Cooling air runs along the shaft between fins that ring our blower. The cowl closes those fins from outside, so that the air can't escape sideways.

The fin ring has a radius of 213 mm, but is cut flat 195.5 mm below the shaft. The floor is 200 mm below the shaft. Measured back from the ring's front face, the fins are 98 mm long.

On the left, an outlet flange interrupts the ring from 15 mm above the shaft to 86 mm below it. Beside it are two flat seats, 213 mm from the shaft. Seen from the front they face 156° and 229°, anticlockwise from the right. Each has two M5 threads, 13 and 86 mm back, set 26 mm from the seat's tangent point toward the outlet.

A fitter pulls the cowl tight with a strap before locking it. The fins can reach 110 °C. We build 3,000 blowers a year.

A band that only guides air carries almost no load, so 1 mm DC01 sheet is enough. It is laser cut as a flat strip, rolled to the fin ring and painted. At 99 mm wide it covers the full length of the fins.

A full circle of 213 mm radius would reach 13 mm below the floor. The band follows the ring's flat instead, with 15 mm corner radii, and its outside clears the floor by 3.5 mm.

Both ends run straight off the circle, over their seats and toward the outlet. They stop 132 mm apart in height, which leaves at least 14 mm above and below the outlet flange.

The four screw holes are slots, 10 × 5.5 mm, lying along the band. An M5 screw can move 2.5 mm each way in them, so the strap can draw the band onto the ring before the screws lock it. The corners at the ends are rounded to 3 mm.

The part in OpenSCAD (millimetres):

```openscad
// Cowl, seen from the front: x is right, y up and z toward the front.
// The origin is on the shaft's axis, level with the band's rear edge; the ring's front face is at z = 99.

$fn = 96;

CLEAR_5 = 5.5;
RING_R = 213;
RING_FLAT = 195.5;
COWL_T = 1;
COWL_W = 99;
COWL_LEAVES = [156, 229];
COWL_TAILS = [60, 92];
COWL_CORNER = 15;
COWL_TIP = 3;
COWL_SCREW_S = 26;
COWL_SCREW_Z = 13;
COWL_SLOT = 10;
ARC_STEP = 1;  // degrees per facet of the cowl's bends

land = 2;
corner = atan2(land, RING_R - COWL_CORNER)
    + acos((RING_FLAT - COWL_CORNER) / norm([land, RING_R - COWL_CORNER]));
flat = 2 * ((RING_R - COWL_CORNER) * sin(corner) - land * cos(corner));

function polar(r, angle) = r * [cos(angle), sin(angle)];

function arc(centre, r, from, to) =
    let (n = ceil(abs(to - from) / ARC_STEP))
    [for (i = [0:n]) centre + polar(r, from + (to - from) * i / n)];

function reversed(points) = [for (i = [len(points) - 1:-1:0]) points[i]];

// The cowl's face from its upper end round to the lower, out from the inner face.
function cowl_path(out) =
    let (
        upper = COWL_LEAVES[0],
        lower = COWL_LEAVES[1],
        corner_y = COWL_CORNER - RING_FLAT
    )
    concat(
        [polar(RING_R + out, upper) + polar(COWL_TAILS[0], upper + 90)],
        arc([0, 0], RING_R + out, upper, corner - 90),
        arc([flat / 2, corner_y], COWL_CORNER + out, corner - 90, -90),
        arc([-flat / 2, corner_y], COWL_CORNER + out, -90, -90 - corner),
        arc([0, 0], RING_R + out, -90 - corner, lower - 360),
        [polar(RING_R + out, lower) + polar(COWL_TAILS[1], lower - 90)]
    );

module slot(length, width) {
    hull()
        for (side = [-1, 1])
            translate([side * (length - width) / 2, 0])
                circle(d = width);
}

// What rounds a tail's tip and opens its screw slots, drawn flat on the tail.
module tail_cuts(tail, way) {
    for (end = [-1, 1]) {
        difference() {
            translate([way * tail, end * COWL_W / 2])
                square(2 * COWL_TIP, center = true);
            translate([way * (tail - COWL_TIP), end * (COWL_W / 2 - COWL_TIP)])
                circle(COWL_TIP);
        }
        translate([way * COWL_SCREW_S, end * (COWL_W / 2 - COWL_SCREW_Z)])
            slot(COWL_SLOT, CLEAR_5);
    }
}

difference() {
    linear_extrude(COWL_W)
        polygon(concat(cowl_path(0), reversed(cowl_path(COWL_T))));

    for (i = [0, 1])
        rotate(COWL_LEAVES[i])
            translate([RING_R, 0, COWL_W / 2])
                rotate([90, 0, 90])
                    linear_extrude(6, center = true)
                        tail_cuts(COWL_TAILS[i], [1, -1][i]);
}
```
